This part closes the inner side of a wheel with a built-in motor. It turns with the wheel on a fixed axle.

Datum: the chassis face on the wheel axis, z outward.

- Bearing 6004 (42 mm outside) at z 27 to 39; its outer ring turns under the load, 930 N radial.
- Lip seal 25 × 35 × 5 from z 21.
- Wheel shell: 120 mm bore and 138 mm outside, starting at z 34, with six M4 threads on a 129 mm circle. Flange sealant keeps water out of the joint.
- Rotor and stator run 0.6 mm apart.
- Brake disc: against z 21, three M4 screws on a 52 mm circle, 20 N m.
- Encoder ring, 45 to 58 mm, on a face at z 39; fixed parts begin at z 42.
- The fixed brake housing leaves a 74 mm bore up to z 24.
- Wet floors. 600 a year.

The 0.6 mm motor gap rules this part. The bearing seat must run true to the spigot that centres the cover in the wheel shell. So the part is turned from 6061-T6 bar, with spigot, bearing seat and seal seat cut in one chucking. The brake's face follows after turning it round.

The spigot is 119.96 mm across for the 120 mm bore. The bearing seat is 0.02 mm under 42 mm, because a turning load would make a loose outer ring creep. The wall round it is 9 mm thick and ends in the encoder's face at z 39.

On the brake side a 70 mm boss enters the 74 mm housing with 2 mm all round. Three threaded holes take the disc: 20 N m at 26 mm radius is 256 N a screw. A 5 mm flange passes that torque to six screws at 64.5 mm radius, 52 N each. The part is anodised with its fits masked.

The model, in CadQuery:

```python
"""Hub cover."""

import cadquery as cq

TYRE_Z = (34, 88)
HUB_R = 69
BRAKE_DISC_R = 26
INNER_BEARING = (20, 42, 12)
INNER_BEARING_Z = 27
SEAL = (25, 35, 5)
COVER_Z = 21
HUB_BOLT_R = 64.5
ROTOR_R = 60
CLEAR = {3: 3.4, 4: 4.5, 5: 5.5, 6: 6.6, 8: 9}

SEAT_GRIP = 0.01
COVER_TOP = INNER_BEARING_Z + INNER_BEARING[2]
HUB_COVER = [
    (SEAL[1] / 2 + 0.5, COVER_Z),
    (34.5, COVER_Z),
    (35, COVER_Z + 0.5),
    (35, TYRE_Z[0] - 5),
    (HUB_R - 0.5, TYRE_Z[0] - 5),
    (HUB_R, TYRE_Z[0] - 4.5),
    (HUB_R, TYRE_Z[0]),
    (ROTOR_R - 0.02, TYRE_Z[0]),
    (ROTOR_R - 0.02, TYRE_Z[0] + 2.5),
    (ROTOR_R - 0.5, TYRE_Z[0] + 3),
    (30, TYRE_Z[0] + 3),
    (30, COVER_TOP),
    (INNER_BEARING[1] / 2 + 0.5, COVER_TOP),
    (INNER_BEARING[1] / 2 - SEAT_GRIP, COVER_TOP - 0.5),
    (INNER_BEARING[1] / 2 - SEAT_GRIP, INNER_BEARING_Z),
    (SEAL[1] / 2, INNER_BEARING_Z),
    (SEAL[1] / 2, COVER_Z + 0.5),
]

cover = cq.Workplane("XZ").polyline(HUB_COVER).close().revolve(360, (0, 0, 0), (0, 1, 0))

base = cq.Workplane("XY", origin=(0, 0, COVER_Z))
hub_bolt_holes = base.polarArray(HUB_BOLT_R, 30, 360, 6).circle(CLEAR[4] / 2).extrude(COVER_TOP - COVER_Z)
brake_disc_holes = base.polarArray(BRAKE_DISC_R, 90, 360, 3).circle(4 / 2).extrude(9)

result = cover.cut(hub_bolt_holes).cut(brake_disc_holes)
```
